In the latch of a folding drone arm, a 4 mm rod with an M4 thread pushes on a fork, and has to swivel in it as the latch opens. This part joins the two.

The fork is 16 mm wide with a 4.4 mm slot in the middle for the rod. Its head has a 6.5 mm radius about the swivel axis and will be bored to suit you. When the latch is shut, a lever closes over the fork with 0.2 mm of room on each side, so nothing may stick out there. The rod pushes with 1.2 kN at rest and 1.9 kN for a moment while closing. Its length is adjusted by turning it in this part. Expect dust and moisture. 800 a year.

A short cross pin with a threaded hole through its middle swivels in the fork and takes the rod directly.

A diameter of 8 mm leaves 2 mm of metal beside the M4 hole and 2.5 mm of fork round the bore. It also gives the rod nearly 8 mm of thread. The hole goes right through, so the rod can be screwed further in or out without bottoming.

The pin is 16 mm long, flush with the fork, to pass under the lever. It needs no clips: once the rod is in, it stands in the fork's slot and keeps the pin from sliding out.

At 1.9 kN the two cheeks, 5.8 mm each, are pressed with about 21 MPa. That needs no hardening, so free-cutting 303 stainless is turned, cross-drilled and tapped. The outside is 7.96 mm for a free fit in an 8 mm bore, with 0.3 mm chamfers.

The part in CadQuery (millimetres):

```python
"""Barrel."""

import cadquery as cq

M4 = 4
PIN_PLAY = 0.04
BARREL_D = 8
LATCH_W = 16

part = (
    cq.Workplane("XY")
    .circle((BARREL_D - PIN_PLAY) / 2)
    .extrude(LATCH_W / 2, both=True)
    .edges("%CIRCLE")
    .chamfer(0.3)
    .cut(cq.Workplane("YZ").circle(M4 / 2).extrude(BARREL_D / 2, both=True))
)

result = part
```
